An air piston's 5.5 mm stroke has to push and pull three gripper jaws radially, at 120°, through this part. Heights run from the floor of its chamber, which is 16 mm across with 8 mm slots out to the jaws; a cover closes it at 11.2. Each jaw, underside at 0.45, has a T-groove sloping 37° from the axis, inward as it rises. The groove's floor meets that underside 15.5 mm out when closed. It is 6 mm wide and 2.7 high, with a 3.2 mm neck between 2.4 mm lips chamfered 0.4. Below the floor lies a 12 mm guide bore with a lip seal, and the piston seats at -16.6 when drawn back, held by an M5 bolt that reaches 6.7 mm in. The piston pushes with 754 N and pulls with 686 N, 60 times a minute, greased once; loaded jaws tip slightly. The part goes in from the cover's side; 2,000 a year.

Shank and wedge are one piece of C45, so the ribs stay true to the guide. It is turned from bar, the ribs are milled on an indexer, and then it is induction hardened, ground and hard chromed for the seal and the slides.

The wedge is 5 mm thick. With 0.4 mm under it when drawn back and 5.5 mm of stroke, it stops 0.3 mm below the cover. The rib heads are 5 mm wide on 2.8 mm necks. A pull of 686 / 3 = 229 N is 380 N across the slope, or 22 MPa in a neck 6.3 mm long. A tipping jaw loads the upper end harder, so the heads' roots are ground to a 0.4 mm radius.

The rib tips are cut back 1 mm and chamfered 0.5 mm to find the grooves at assembly. The shank is 17 mm long and 11.91 mm across before chroming. A relief under the wedge gives the grinding wheel its run-out.

The model, in build123d:

```python
"""Cam. A shank and a hub with three sloping T-ribs; z = 0 is the wedge's underside, 0.4 above the chamber's floor when drawn back."""

import math
from build123d import *

ANODISE_UM, NICKEL_UM, CHROME_UM = 25, 5, 10  # aluminium pieces, jaws, cam
ANODISE = ANODISE_UM / 1000  # half of the layer grows outward
NICKEL, CHROME = 2 * NICKEL_UM / 1000, 2 * CHROME_UM / 1000
EDGE = 0.3  # broken edges and lead-ins
JAW_ANGLES = (0, 120, 240)
COARSE_PITCH = {3: 0.5, 4: 0.7, 5: 0.8}
DRILL_POINT = 140
CAP_Z = 4
CAP_T = 4
SEAL_LEAD = 0.5  # length of the 30 degree lead-ins that seals pass
SEAL_LEAD_R = SEAL_LEAD * math.tan(math.radians(30))
ROD_D = 12
CHAMBER_D = 16  # room for the cam's hub
PISTON_Z = CAP_Z + CAP_T
PISTON_H = 12
HOLLOW_DEPTH = 3.5
ROD_SEAT_DEPTH = 1.5
BOLT_D = 5
JAW_W = 7.97  # 8 h9 once plated, for the fingers
SLIDE_PLAY = 0.06  # in width and in height, once anodised and plated
SLIDE_GAP = SLIDE_PLAY + ANODISE + NICKEL
SLOT_Z = 32
SLOT_RELIEF = 0.4  # the middle of the floor is sunk and holds grease; the jaw bears on two lands
CHAMBER_Z = SLOT_Z - SLOT_RELIEF
JAW_Z = SLOT_Z + SLIDE_GAP / 2
FLANGE_W = 16
WEDGE_ANGLE = 37  # from the axis
RAMP_R = 15.5  # where the groove's floor meets the closed jaw's underside
GROOVE_H = 2.7
GROOVE_NECK_W = 3.2
LIP_T = 2.4  # with its gap, room for a grinding wheel of 2.5 under the rib's head
WEDGE_PLAY = 0.04 + NICKEL + CHROME  # across the ground faces that open and close the jaw, before they are plated
WEDGE_GAP = 0.2  # at each face that doesn't bear
RIB_W = 5
RIB_NECK_W = GROOVE_NECK_W - 2 * WEDGE_GAP
RIB_CORNER = 0.4  # ground radius at the root of the rib's head
RIB_CUT_BACK = 1  # at the tip, so that the head drops into the groove with room to spare
RIB_LEAD = 0.5  # chamfer round the end of the rib's head that enters the groove
RIB_LEAD_R = RAMP_R - 4  # it runs out in the groove behind the head
CAM_D = 2 * (RAMP_R - RIB_CUT_BACK)
CAM_T = 5
CAM_GAP = 0.4  # over the chamber's floor, of which end play in the piston's rear stop takes 0.15
CAM_Z = CHAMBER_Z + CAM_GAP
HUB_D = CHAMBER_D - 1
HUB_FILLET = 2.5
ROD_PLAY = 0.045  # in the guide and in the piston's seat, once anodised and plated
SHANK_D = ROD_D - ROD_PLAY - ANODISE - CHROME
SHANK_L = CAM_Z - (PISTON_Z + PISTON_H - HOLLOW_DEPTH - ROD_SEAT_DEPTH)
SHANK_RELIEF_D, SHANK_RELIEF_W = 11.2, 1.3
SHANK_THREAD = (BOLT_D, 8, 10)
FROM_TOP = (Align.CENTER, Align.CENTER, Align.MAX)
OUTWARD = (Align.MIN, Align.CENTER)


def half_section(*points):
    """A closed outline of (radius, height) points, to revolve about Z."""
    with BuildSketch(Plane.XZ) as section:
        with BuildLine():
            Polyline(*points, close=True)
        make_face()
    return section.sketch


def point_length(d):
    return d / 2 / math.tan(math.radians(DRILL_POINT / 2))


def blind_hole(d, depth, core, drilled, mouth):
    """The room of a tapped or reamed hole that goes down from z = 0: countersink, full size, drilled end and point."""
    with BuildPart() as hole:
        revolve(half_section((0, 0), (mouth / 2, 0), (d / 2, (d - mouth) / 2), (d / 2, -depth), (core / 2, -depth),
                             (core / 2, -drilled), (0, -drilled - point_length(core))), Axis.Z)
    return hole.part


def tapped_hole(d, depth, drilled, mouth=None):
    return blind_hole(d, depth, d - COARSE_PITCH[d], drilled, mouth or d + EDGE)


def ramp_plane(z=0):
    """The floor of the T-groove of a closed jaw whose underside lies at z: x runs up the slope, and z points at the cam."""
    sin, cos = math.sin(math.radians(WEDGE_ANGLE)), math.cos(math.radians(WEDGE_ANGLE))
    return Plane((RAMP_R, 0, z), x_dir=(-sin, 0, cos), z_dir=(-cos, 0, -sin))


ramps = [Rot(0, 0, angle) * Location(ramp_plane(JAW_Z - CAM_Z)) for angle in JAW_ANGLES]
under_head = GROOVE_H - WEDGE_PLAY / 2
with BuildPart() as cam:
    with BuildSketch() as star:
        Circle(HUB_D / 2)
        with PolarLocations(0, len(JAW_ANGLES)):
            Rectangle(CAM_D, RIB_W, align=OUTWARD)
        fillet([v for v in star.vertices() if math.hypot(v.X, v.Y) < HUB_D and abs(v.Y) > 1], HUB_FILLET)
        Circle(CAM_D / 2, mode=Mode.INTERSECT)
    extrude(amount=CAM_T)
    with Locations(*ramps):
        with Locations((0, 0, WEDGE_PLAY / 2)):
            Box(CAM_D, FLANGE_W, CAM_T, align=FROM_TOP, mode=Mode.SUBTRACT)
    # Grooves under the heads, for the jaws' lips
    with BuildSketch(*[Plane(ramp.origin, x_dir=ramp.y_dir, z_dir=ramp.x_dir) for ramp in map(Plane, ramps)]) as grooves:
        with Locations(*[(side * (RIB_NECK_W + JAW_W) / 2, under_head) for side in (-1, 1)]):
            Rectangle(JAW_W, GROOVE_H + LIP_T + WEDGE_GAP - under_head, align=(Align.CENTER, Align.MIN))
        fillet(grooves.vertices().group_by(Axis.Y)[0], RIB_CORNER)
    extrude(amount=CAM_D / 2, both=True, mode=Mode.SUBTRACT)
    # Lead-ins on the heads' tips and sides
    revolve(half_section((CAM_D / 2 - RIB_LEAD, 0), (CAM_D / 2 + RIB_LEAD, 2 * RIB_LEAD), (CAM_D / 2 + RIB_LEAD, 0)), Axis.Z, mode=Mode.SUBTRACT)
    with BuildSketch(*[Plane.YZ.rotated((0, 0, angle)).offset(RIB_LEAD_R) for angle in JAW_ANGLES]):
        with Locations(*[(side * RIB_W / 2, 0) for side in (-1, 1)]):
            RegularPolygon(RIB_LEAD, 4)
    extrude(amount=CAM_T, mode=Mode.SUBTRACT)
    revolve(half_section(
        (0, 0), (SHANK_RELIEF_D / 2, 0), (SHANK_RELIEF_D / 2, -SHANK_RELIEF_W), (SHANK_D / 2, -SHANK_RELIEF_W),
        (SHANK_D / 2, SEAL_LEAD - SHANK_L), (SHANK_D / 2 - SEAL_LEAD_R, -SHANK_L), (0, -SHANK_L)), Axis.Z)
    with Locations(Pos(0, 0, -SHANK_L) * Rot(180, 0, 0)):
        add(tapped_hole(*SHANK_THREAD), mode=Mode.SUBTRACT)

result = cam.part
```
